- Double-acting piston in the air cylinder of a cutting tong, 6 bar on either side.
- The bore is 30 mm, hard anodised, and measured from its floor. It starts to widen at 31.0 mm.
- Rear air enters through the wall between 0 and 2.3 mm from the floor. The seal must never pass it.
- Behind the floor lies a 20 mm recess that leaves only 1.5 mm of metal, so that area must not take the landing alone.
- Travel is 24 mm from the floor, and up to 1.95 mm more under load. The cover's face is at 33 mm.
- A 7.95 mm rod, guided elsewhere, comes from the front. Its end has an M4 thread.
- O-rings in stock: 26.5 x 2 and 7.5 x 1.5.
- We make 300 a year.

The rod is guided elsewhere, so the piston can float on its seal. At 29.7 mm it clears the bore by 0.15 mm all round. Brass C360 turns fast and is kind to the anodised wall if it ever touches.

Seven millimetres of length leaves 2 mm to the cover after the normal stroke. One ring does the sealing. Its groove, 26.6 mm across and 2.5 wide, squeezes it by 15%. The groove starts 2.5 mm from the back, so the ring stays ahead of the air inlet.

A hub 22 mm across stands 1.2 mm behind the rim. It reaches 1 mm past the thin 20 mm area, so the thick floor takes the landing, and the step around it lets air in to start the stroke.

The rod enters an 8 mm socket, 3.8 mm deep, with its own ring groove. A countersunk M4 screw from behind clamps it. Returning, it carries 394 N, or about 45 MPa in the thread.

The model, in build123d:

```python
"""Piston."""

from build123d import *

CLEAR = {4: 4.5, 5: 5.5}
LEAD = 0.3
BORE_D = 30
PISTON_D, PISTON_L = BORE_D - 0.3, 7  # the rod carries it, and only its seal touches the bore
HUB_D, RIM_FROM, RIM_TO = 22, 1.2, 6.3  # the hub meets the floor outside the rear recess
PISTON_GROOVE_D, PISTON_GROOVE_W = 26.6, 2.5
PISTON_SEAL_Z = (RIM_FROM + RIM_TO) / 2
ROD_BORE, SOCKET_FLOOR, SOCKET_SEAL_Z = 8, 3.2, 5
PISTON_SINK_D = 9.4
ROD_GROOVE_D, GROOVE_W = 10.4, 2.1


def groove(r, floor_d, z, width):
    """Corners of an O-ring groove in a face of radius r, with z rising."""
    return [(r, z - width / 2), (floor_d / 2, z - width / 2), (floor_d / 2, z + width / 2), (r, z + width / 2)]


rim, hub, socket = PISTON_D / 2, HUB_D / 2, ROD_BORE / 2
with BuildPart() as piston:
    with BuildSketch(Plane.XZ):
        Polygon(
            (0, 0), (hub, 0), (hub, RIM_FROM), (rim - LEAD, RIM_FROM), (rim, RIM_FROM + LEAD),
            *groove(rim, PISTON_GROOVE_D, PISTON_SEAL_Z, PISTON_GROOVE_W),
            (rim, RIM_TO - LEAD), (rim - LEAD, RIM_TO), (hub, RIM_TO), (hub, PISTON_L),
            (socket + LEAD, PISTON_L), (socket, PISTON_L - LEAD),
            *reversed(groove(socket, ROD_GROOVE_D, SOCKET_SEAL_Z, GROOVE_W)),
            (socket, SOCKET_FLOOR), (0, SOCKET_FLOOR), align=None,
        )
    revolve(axis=Axis.Z)
    with Locations(Rot(180, 0, 0)):
        CounterSinkHole(CLEAR[4] / 2, PISTON_SINK_D / 2, counter_sink_angle=90)

result = piston.part
```
